- Bed of a small lead screw drive; it keeps the carriage from turning.
- Datum: x from the motor's rear face, y from the screw axis, z from the deck. The axis is at z = 27.
- Four supports, 31 wide, stand 25 below the axis and against a wall at y = 15.5. M3 countersunk screws (head 1.65 high) enter from below at x = 5, 62.4, 151 and 390 (y ±8), and at 145 and 396 (y ±4). Up to 210 N each.
- A shoe, z 2.2 to 11.7, slides along the wall from x = 155 to 386.
- Two switches behind the wall reach through it at z = 7. Bodies 12.8 x 5.8; centres slide over x = 168 to 188 and 353 to 373.
- Threaded standoffs (4.2 hole) behind the wall at x = 10, 152.2, 204.2, 235, 306, 336.8, 388.8 (z = 7) and 50, 112 (z = 9); a 6 mm grommet at x = -7, z = 9.
- Two 4 mm deck screws, driven from above; motor and screw fill x = -3 to 414.
- Under 200 g, 520 long at most. One a year.

Floor and wall at a right angle are what the supports and the shoe need, so I saw a stock 30 x 25 x 2 aluminium angle to 470 mm. It weighs 106 mm² × 470 mm × 2.7 g/cm³ = 135 g; steel would be about 390 g.

The 2 mm floor just takes the 1.65 mm screw heads, so the base lies flat on the deck. The countersinks are 6.3 mm wide.

Each switch gets a milled window, 39 x 6.6 mm with round ends. The height clears the 5.8 mm body by 0.4 mm on each side, so the switch can be set forward into the wall. The window runs from z = 3.7 to 10.3, and the shoe still bears on about 1.5 mm of wall below it and 1.4 mm above.

The deck holes are 4.5 mm and lie near the ends, at x = -18 and 420, beyond motor and screw, where a screwdriver reaches them from above.

The model, in build123d:

```python
"""Base angle."""

from build123d import *

M3_CLEAR = 3.4
BASE_W, BASE_H, BASE_T = 30, 25, 2
BASE_X, BASE_L = -34, 470  # ends
WALL_Y = 15.5  # inner face of the upright leg
BACK_Y = WALL_Y + BASE_T
MOUNT_D, MOUNT_END, MOUNT_Y = 4.5, 16, 7  # for two screws into the layout
COUNTERSINK_D = 6.3
BRACKET_T, MOTOR_BRACKET_T = 7, 7.4
FOOT_L = 8
REAR_FOOT_L = 6
HOLE_FROM_TOE, FOOT_HOLE_Y = 4, 8
REAR_X, FRONT_X, NEAR_X, FAR_X = 14, 51, 140, 401
HEEL_HOLE, HEEL_HOLE_Y = 5, 4  # from the back: two screws under each bearing's upright hold down the side that the thrust lifts
SCREW_ROWS = [(BRACKET_T + FOOT_L - HOLE_FROM_TOE, FOOT_HOLE_Y), (HEEL_HOLE, HEEL_HOLE_Y)]
SOLES = {"Rear bracket-1": (REAR_X, -1, [(BRACKET_T + REAR_FOOT_L - HOLE_FROM_TOE, FOOT_HOLE_Y)]),
         "Motor bracket-1": (FRONT_X, 1, [(MOTOR_BRACKET_T + FOOT_L - HOLE_FROM_TOE, FOOT_HOLE_Y)]),
         "Screw bracket-1": (NEAR_X, 1, SCREW_ROWS), "Screw bracket-2": (FAR_X, -1, SCREW_ROWS)}
FOOT_HOLES = {(x + way * row, side * y): bracket for bracket, (x, way, rows) in SOLES.items() for row, y in rows for side in (-1, 1)}
NEAR_TOE, FAR_TOE = NEAR_X + BRACKET_T + FOOT_L, FAR_X - BRACKET_T - FOOT_L
SWITCH_FROM_TOE = 13.2
SWITCH_Z = 7
STROKE_SETTING = 20  # each holder slides inward by so much, for a stroke of 170 to 210
SWITCHES = [(NEAR_TOE + SWITCH_FROM_TOE, -1), (FAR_TOE - SWITCH_FROM_TOE, 1)]  # station, and the way its lever points
WINDOW_XS = [x - way * STROKE_SETTING / 2 for x, way in SWITCHES]
WINDOW_L, WINDOW_H = 19 + STROKE_SETTING, 6.6  # the shoe bears on the leg both under and over a window
STANDOFF_EDGE = 6.5  # from a window's end to the middle of a self-clinching standoff
HOLDER_HOLES = WINDOW_L + 2 * STANDOFF_EDGE
STANDOFF_D = 4.2
CLIP_XS = (10, 235, 306)
BACK_HOLES = [x + side * HOLDER_HOLES / 2 for x in WINDOW_XS for side in (-1, 1)] + list(CLIP_XS)
GROMMET_X = -7
GROMMET_Z = 9
GROMMET_HOLE = 6
BOARD_X = 81
BOARD_Z = 9
BOARD_HOLES = 62
WALL_HOLES = [(x, SWITCH_Z) for x in BACK_HOLES] + [(BOARD_X + side * BOARD_HOLES / 2, BOARD_Z) for side in (-1, 1)]
FLIP = Rot(180, 0, 0)

with BuildPart() as base:
    with BuildSketch(Plane.YZ.offset(BASE_X)):
        front = BACK_Y - BASE_W
        Polygon((front, 0), (BACK_Y, 0), (BACK_Y, BASE_H), (WALL_Y, BASE_H), (WALL_Y, BASE_T), (front, BASE_T), align=None)
    extrude(amount=BASE_L)
    with Locations(*[Pos(x, y, 0) * FLIP for x, y in FOOT_HOLES]):
        CounterSinkHole(M3_CLEAR / 2, COUNTERSINK_D / 2, BASE_T, counter_sink_angle=90)
    with Locations((BASE_X + MOUNT_END, MOUNT_Y), (BASE_X + BASE_L - MOUNT_END, MOUNT_Y)):
        Hole(MOUNT_D / 2)
    with Locations(*[Pos(x, WALL_Y, z) * Rot(90, 0, 0) for x, z in WALL_HOLES]):
        Hole(STANDOFF_D / 2, BASE_T)
    with BuildSketch(Plane.XZ.offset(-BACK_Y)):  # lever windows and grommet hole
        with Locations(*[(x, SWITCH_Z) for x in WINDOW_XS]):
            SlotOverall(WINDOW_L, WINDOW_H)
        with Locations((GROMMET_X, GROMMET_Z)):
            Circle(GROMMET_HOLE / 2)
    extrude(amount=BASE_T, mode=Mode.SUBTRACT)

result = base.part
```
